Between a router's vertical slide and its tool we need a carrier, 300 a year. Datum is the middle of the slide block's lower edge, x to the right, z up, mm. The edge is notched there; on both sides of the notch the block reaches down to z = -16.

The block offers M6 threads at x = ±16, z = 15 and 100. At x = ±66.5, z = 10.5 and 167.5, screw heads 10 wide and 6 high stand out of the same face, and the carrier must leave them free. The router's axis is at x = 25.5. It is held by two clamps with feet 94 wide and 20 high, centred at z = -146 and -63, each with M6 threads 33 either side of the axis. Clamps and slide block lie on opposite faces of the carrier, 20 apart.

The bit's tip is at z = -235 and takes 100 N from any side; parts must come out within 0.5 mm. At the top of travel a rubber buffer at x = 0 must meet the carrier at z = 194. A switch looks for a steel screw head at x = 36, z = 184. The carrier also needs an M4 earth point.

Stiffness decides here. A fore-and-aft cut bends the stretch between the slide's lowest screws and the upper clamp. At 20 mm thick and 94 mm wide, 100 N moves the tip by about 0.07 mm. Half the thickness would bend eight times as much, over 0.5 mm, and spoil the 0.5 mm asked. So the 20 mm gap is filled with solid 6061-T6.

The shape is flat, so its outline is cut from plate by water jet. A laser can't cut such narrow holes cleanly through 20 mm of aluminium, so all ten are drilled. The two threads are drawn at their full 6 and 4 mm; they are drilled 5 and 3.3 mm and tapped. Then the plate is anodised. It is 350 mm tall, from the lower edge of the bottom clamp to the buffer. The upper part is 94 mm wide, which clears the screw heads on the block by 14.5 mm. Below, it widens on the right to 119.5 mm to back the offset clamps, with a 30 mm radius where the slope begins.

Eight 6.6 mm holes take the screws to slide and clamps. An M6 thread near the top takes the screw that trips the switch, and an M4 thread takes the earth wire. Anodising insulates, so a toothed washer under the wire's lug must bite through it to bare metal.

The model, in FreeCAD:

```python
"""Slide plate, lying flat: y here is the brief's z, and z runs from the middle of the thickness toward the slide block."""

import math

import FreeCAD as App
import Part
from FreeCAD import Vector

BOTH = (-1, 1)
CLEAR = {4: 4.5, 5: 5.5, 6: 6.6, 8: 9, 10: 11, 12: 12.5}

STRIP_W = 51
SPOIL_X = STRIP_W / 2
Z_DOWN = 74
Z_TRAVEL = 150
BUFFER_L = 25
FOOT_Z = 992
HEAD_Z = 1406
BLOCK_T = 20
Z_SWITCH_X = 36
FLAG_DROP = 10
SLIDE_UNDER = FOOT_Z + BLOCK_T / 2 + BUFFER_L + Z_DOWN
BACK_TOP = HEAD_Z - BLOCK_T / 2 - BUFFER_L - (Z_TRAVEL - Z_DOWN)
BACK_HALF, BACK_T = 47, 20
BACK_SCREWS = [(s * 16, z) for s in BOTH for z in (15, 100)]
TOOL_X = SPOIL_X  # the router's axis, to the right of the datum
CLAMP_ZS = (955, 1038)
CLAMP_T = 20
CLAMP_SCREW_X = 33
SHOE_TOP = CLAMP_ZS[0] - CLAMP_T / 2
SLIDE_EARTH = 140

# corners (x, y, radius), through holes (x, y, d) and tapped bores (x, y, d)
corners = [(x, z - SLIDE_UNDER, r) for x, z, r in (
    (-BACK_HALF, SHOE_TOP, 3), (TOOL_X + BACK_HALF, SHOE_TOP, 3), (TOOL_X + BACK_HALF, CLAMP_ZS[1] + CLAMP_T / 2, 10),
    (BACK_HALF, SLIDE_UNDER, 30), (BACK_HALF, BACK_TOP, 3), (-BACK_HALF, BACK_TOP, 3))]
holes = ([(x, z, CLEAR[6]) for x, z in BACK_SCREWS]
         + [(TOOL_X + s * CLAMP_SCREW_X, z - SLIDE_UNDER, CLEAR[6]) for s in BOTH for z in CLAMP_ZS])
bores = [(Z_SWITCH_X, BACK_TOP - FLAG_DROP - SLIDE_UNDER, 6),
         (0, SLIDE_EARTH, 4)]


def outline(corners, z):
    """A polygon with rounded corners, at height z."""
    points = [Vector(x, y, z) for x, y, radius in corners]
    arcs = []
    for i, (x, y, radius) in enumerate(corners):
        corner = points[i]
        back = (points[i - 1] - corner).normalize()
        ahead = (points[(i + 1) % len(points)] - corner).normalize()
        half = back.getAngle(ahead) / 2
        inward = (back + ahead).normalize()
        setback = radius / math.tan(half)
        arcs.append((corner + back * setback,
                     corner + inward * (radius / math.sin(half) - radius),
                     corner + ahead * setback))
    edges = []
    for i, (start, middle, end) in enumerate(arcs):
        edges.append(Part.Arc(start, middle, end).toShape())
        edges.append(Part.LineSegment(end, arcs[(i + 1) % len(arcs)][0]).toShape())
    return Part.Face(Part.Wire(edges))


def drill(piece, holes):
    cutters = [Part.makeCylinder(d / 2, BACK_T + 2, Vector(x, y, -BACK_T / 2 - 1)) for x, y, d in holes]
    return piece.cut(cutters)


piece = outline(corners, -BACK_T / 2).extrude(Vector(0, 0, BACK_T))
piece = drill(piece, holes + bores)

result = piece
Part.show(result)
```
